We need the long link between a robot arm's elbow and wrist, with the cables inside.

Lengths run from the shoulder of the elbow's spigot:
- the spigot is 74 mm across and 24 mm long
- it has a 5 mm pin at 4.8 mm that stands out by 4 mm, and twelve radial M5 threads at 8.8 mm, the first 15° round from the pin
- the elbow's body beside it is 88 mm across
- the wrist's body, 84 mm across, begins at 447 mm
- its 48 mm boss comes back to 441.5 mm, with six M4 threads on 31 mm, a 3 mm dowel at radius 15.5 mm, in line with the elbow's pin and midway between two of these threads, and an 18 mm cable hole

The elbow's drive can bend the link with 204 N m. Screw heads should be hidden under a rubber band. It works in oil mist, 100 a year.

Stiffness and low weight call for a thin tube of large diameter, and both ends need thicker metal. One hollow sand casting in A356 gives both. A bar milled out would be mostly chips.

The outside runs from 88 mm at the elbow through a 79 mm waist to 84 mm at the wrist, with a 4.5 mm wall. At the waist the section modulus is 18,600 mm³, so 204 N m gives 11 MPa. The wall is therefore set by casting, not by strength.

The root is bored 74 mm and 23.7 mm deep, so its floor seats on the spigot's end and a 0.3 mm gap remains outside. An open slot slips over the pin. Twelve M5 screws are countersunk in a turned seat, 84 mm across and 17 mm wide, where the band covers them.

At the tip an 8 mm flange takes the six M4 screws from inside, behind a 48 mm socket for the boss.

Bare metal seats would let oil mist creep past the slot and the screws to the cables, so both ends are fitted with oil-proof silicone sealant. One bead goes round the outer edge of the spigot's end, because the bore's floor is a ring only 2 mm wide. The other goes on the boss's face, outside the screws and the dowel. The M5 threads and the pin's hole run through the spigot's wall, so the twelve screws and the pin go in with threadlocker, which seals them too. Each time the link comes off, both seats must be cleaned and get new beads, and the twelve screws new threadlocker.

CAD program (CadQuery, mm):

```python
"""Forearm. z = 0 is its root, 0.3 mm from the shoulder of the elbow's spigot; z runs toward the wrist. Both its seats are fitted with sealant."""

import cadquery as cq

SUNK_HEAD = 2.24  # ISO 10642, times the thread
LEAD_IN = 0.5
BOND = 0.04  # play of a bonded seat
FOREARM = 580
RING_GAP = 0.5
CORE_R = 2.5
WRIST_RING = 5
WRIST_BRANCH = 59  # its face, from the joint's axis
KNUCKLE_BRANCH = 74
BAND_DEPTH, BAND_SINK, LINK_GAP = 1.2, 0.4, 0.3
ROOT_PIN = 5
ROOT_PIN_Z = 4.5

length = FOREARM - KNUCKLE_BRANCH - WRIST_BRANCH - 2 * LINK_GAP
radii = (44, 39.5, 42)
wall = 4.5
spigot_d, spigot_l = 74, 24
seat = spigot_l - LINK_GAP
band = 17
band_screws, band_screw_m, band_screw_hole = 12, 5, 5.5  # ISO 273 medium
land, pilot = 48, 18
socket_screws, socket_screw_hole, socket_pcd = 6, 4.5, 31
dowel = 3
recess = WRIST_RING + RING_GAP - LINK_GAP
flange = 8
floor = length - recess


def revolved(points):
    """A half section (radius, z), turned about the z axis."""
    return cq.Workplane("XZ").polyline(points).close().revolve(360, (0, 0), (0, 1))


def waisted(inset):
    """The link's waisted outside, or its hollow when inset by the wall."""
    root, waist, tip = (r - inset for r in radii)
    return (
        cq.Workplane("XZ")
        .moveTo(root, 0)
        .threePointArc((waist, length / 2), (tip, length))
        .lineTo(0, length)
        .lineTo(0, 0)
        .close()
        .revolve(360, (0, 0), (0, 1))
    )


# The cored hollow ends below the tip's flange and narrows behind the root's seat
core_r = spigot_d / 2 - 2
hollow = (
    waisted(wall)
    .cut(cq.Workplane("XY", origin=(0, 0, floor - flange)).circle(100).extrude(100))
    .faces(">Z")
    .edges()
    .fillet(CORE_R)
    .cut(revolved([(core_r, 0), (100, 0), (100, spigot_l + 102), (core_r, spigot_l + 4)]))
)

# What is turned away inside the root; the bore's floor seats on the spigot's end
link_root = revolved([
    (0, 0),
    (spigot_d / 2 + LEAD_IN, 0),
    (spigot_d / 2, LEAD_IN),
    (spigot_d / 2, seat),
    (0, seat),
])

# What is turned away inside the tip: the seat on the next housing's boss, and the cable way
link_tip = revolved([
    (0, length),
    (land / 2 + LEAD_IN, length),
    (land / 2, length - LEAD_IN),
    (land / 2, floor),
    (pilot / 2, floor),
    (pilot / 2, floor - flange - 1),
    (0, floor - flange - 1),
])

band_seat_r = radii[0] - BAND_DEPTH - 0.8
band_seat = cq.Workplane("XY").circle(100).circle(band_seat_r).extrude(band)

tube = waisted(0).cut(hollow).cut(link_root).cut(link_tip).cut(band_seat)

# Sunk so far that their heads stay under the band
sunk_r = band_seat_r - BAND_SINK
head, hole = SUNK_HEAD * band_screw_m / 2, band_screw_hole / 2
countersunk = (
    cq.Workplane("XY")
    .polyline([
        (sunk_r + 1, 0),
        (sunk_r + 1, head),
        (sunk_r, head),
        (sunk_r + hole - head, hole),
        (sunk_r - 10, hole),
        (sunk_r - 10, 0),
    ])
    .close()
    .revolve(360, (0, 0), (1, 0))
    .translate((0, 0, band / 2))
)
for k in range(band_screws):
    tube = tube.cut(countersunk.rotate((0, 0, 0), (0, 0, 1), 15 + 360 * k / band_screws))

# Open to the root's end, for the clocking pin; drawn on the bore's wall
slot_w = ROOT_PIN + BOND
root_slot = (
    cq.Workplane(cq.Plane(origin=(spigot_d / 2, 0, ROOT_PIN_Z), xDir=(0, 0, 1), normal=(1, 0, 0)))
    .center(-6.5, 0)
    .slot2D(15 + slot_w, slot_w)
    .extrude(10, both=True)
)

tip_floor = cq.Workplane("XY", origin=(0, 0, floor))
screw_holes = (
    tip_floor.polarArray(socket_pcd / 2, 30, 360, socket_screws)
    .circle(socket_screw_hole / 2)
    .extrude(-flange)
)
dowel_hole = (
    cq.Workplane("XY", origin=(socket_pcd / 2, 0, floor))
    .circle((dowel + BOND) / 2)
    .extrude(-flange)
)

result = tube.cut(root_slot).cut(screw_holes).cut(dowel_hole)
```
